- Anchors the rod of a boom's extension cylinder between the boom's two side plates.
- From the boom's middle: the plates lie between 82 and 92 mm on each side, with 30.3 mm holes.
- The rod's eye is 34 mm wide, centred 41 mm to the right, and has a 30 mm bore.
- On the left a welded collar lines the way inward from the plate. An M8 screw crosses it 60 mm from the middle.
- Hose loops roll past only 12.5 mm outside both plates, and nothing may catch them.
- Load: 41 kN at the relief valve's setting.
- It has to come out for service, after years in the wet. 60 a year.

The eye sits off centre in a wide gap, so bending decides the steel. With 41 kN acting 46 mm from one plate and 128 from the other, the moment is about 1.4 kN m. On 30 mm that makes some 530 MPa. Structural steel would yield. 42CrMo4, bought hardened and tempered to 30 HRC, doesn't.

A cap and screw on each end would stand in the hoses' way. I make the pin 184 mm long, flush with both plates, and hold it by the cross screw through a 9 mm hole, 60 mm from the middle. The bending there is small.

The shaft is turned and ground to 29.92, so it slides in. Each end has an M10 thread, 20 deep, for a puller, since a flush pin gives no other grip.

The puller alone doesn't answer the years in the wet. Bare steel with only 0.08 mm of play in the eye could rust in too fast to pull. So I have the pin coated all over with anti-seize paste before it goes in, and both end threads filled with waterproof grease. Paste that the collar scrapes into its M8 thread is wiped out before the cross screw goes in, since that screw is set with thread locker.

The part in build123d (millimetres):

```python
"""Rear extension pin."""

from functools import cache
from build123d import *

PITCH = {3: 0.5, 4: 0.7, 5: 0.8, 6: 1, 8: 1.25, 10: 1.5, 12: 1.75, 16: 2, 20: 2.5, 24: 3}
CLEAR = {3: 3.4, 4: 4.5, 5: 5.5, 6: 6.6, 8: 9, 10: 11, 12: 13.5, 16: 17.5, 20: 22}
RUNNING = 0.08
BOOM_IN = 82
BOOM_OUT = 92
SMALL_COLLAR = (50, 34, 8, 22)
EXTEND_LOCK = BOOM_IN - SMALL_COLLAR[3]
EXTEND_PIN = 30
SIDE = Plane.XZ
TOP = Plane.XY
CUT = Mode.SUBTRACT


def profile(plane, corners):
    """A closed outline on a plane; a corner is (u, v) or (u, v, radius)."""
    with BuildSketch(plane) as sketch:
        Polygon(*[c[:2] for c in corners], align=None)
        for u, v, r in (c for c in corners if c[2:] and c[2]):
            fillet(sketch.vertices().sort_by_distance((u, v, 0))[0], r)
    return sketch.sketch


def circles(plane, d, spots):
    with BuildSketch(plane) as sketch:
        with Locations(*spots):
            Circle(d / 2)
    return sketch.sketch


def holes(plane, d, *spots):
    extrude(circles(plane, d, spots or [(0, 0)]), amount=2000, both=True, mode=CUT)


def blind(plane, d, depth, *spots):
    extrude(circles(plane, d, spots or [(0, 0)]), amount=depth, dir=-plane.z_dir, mode=CUT)


def tapped(plane, d, depth, *spots):
    """Blind threads, drilled three pitches deeper."""
    blind(plane, d, depth, *spots)
    blind(plane, d - PITCH[d], depth + 3 * PITCH[d], *spots)


def turned(*corners):
    """A body of revolution about z through (radius, z) corners."""
    revolve(profile(SIDE, corners), Axis.Z)


def pin(d, long, thread=10):
    """A ground pin of 42CrMo4 as sold, 30 HRC, along z about its middle, tapped at both ends."""
    r, h = (d - RUNNING) / 2, long / 2
    turned((0, -h), (r - 1.5, -h), (r, 1.5 - h), (r, h - 1.5), (r - 1.5, h), (0, h))
    tapped(TOP.offset(h), thread, 2 * thread)
    tapped((-TOP).offset(h), thread, 2 * thread)


@cache
def make_rear_extension_pin():
    # Flush with the boom's sides, so that the hose loops roll past; a cross screw holds it, and its threads take a puller
    # Fitted with anti-seize paste all over, and waterproof grease in both end threads
    with BuildPart() as part:
        pin(EXTEND_PIN, 2 * BOOM_OUT)
        holes(SIDE, CLEAR[SMALL_COLLAR[2]], (0, EXTEND_LOCK))
    return part.part


result = make_rear_extension_pin()
```
